As a pole of our circuit breaker opens, an arc of up to 55 kA has to leave the contacts and climb into a stack of steel plates. The arcing horn is the rear rail on which it climbs.

It lies on the front face of a copper block 50 wide and 27 high. Take that face and the block's lower edge as datum. The block has M4 threads 13 to each side of the middle, at height 19.8; their mouths are countersunk to 6, as the screw heads reach through a thin sheet. The fixed contact ends at height 0 and stands 2 proud of the face. A tungsten-copper pad, 13 wide and 10 high, will be brazed to the horn's front, centred at height 16; the arc starts there.

The nearest plate stands 3.55 in front of the face and reaches up to 102.8, where a baffle closes the chute. The plates have gaps of 1.5 between them. Ledges beside the horn are 44.8 apart. Three poles make 12,000 horns a year.

The horn carries current only while the arc burns, so its resistance hardly matters, but its surface must stand the arc's foot. Steel melts at about 1500 °C, copper at 1085 °C. DC01 strip is also cheap to blank at 12,000 a year, and nickel plating keeps rust off.

It is a plain strip, 42 wide and 97 high. It begins 1.8 mm above the fixed contact and ends 4 mm under the baffle, so the arc has a rail along nearly the whole height of the plates. The width leaves 1.4 mm to the ledge on each side.

The thickness of 2 mm does two things. It brings the front flush with the fixed contact, and it leaves 3.55 - 2 = 1.55 mm to the nearest plate, so the last gap matches the others.

Both screw holes are countersunk, which keeps the heads out of the arc's way. Their rims stay 2 mm clear of the pad. The corners are rounded to 3 mm.

CAD program (CadQuery, mm):

```python
"""Arcing horn.

Its front is z = 0, and its back lies on the block at z = 2. y points up, and y = 0 is 17.1 above the block's lower edge.
"""

import cadquery as cq

sides = (-1, 1)  # right, left
boss_z = (22.5, 164.3)
sheet = 2
sunk_hole, sunk_head = 6.4, 8.96  # for ISO 10642 M4 in sheet of 2
horn_z, horn_width, horn_screws = (149, 246), 42, [(s * 13, 167) for s in sides]

horn = (
    cq.Workplane("XY", origin=(0, horn_z[0] - boss_z[1], 0))
    .box(horn_width, horn_z[1] - horn_z[0], sheet, centered=(True, False, False))
    .edges("|Z")
    .fillet(3)
    # screw heads sink into the front, z = 0
    .copyWorkplane(cq.Workplane("YX"))
    .pushPoints([(z - boss_z[1], y) for y, z in horn_screws])
    .cskHole(sunk_hole, sunk_head, 90)
)

result = horn
```
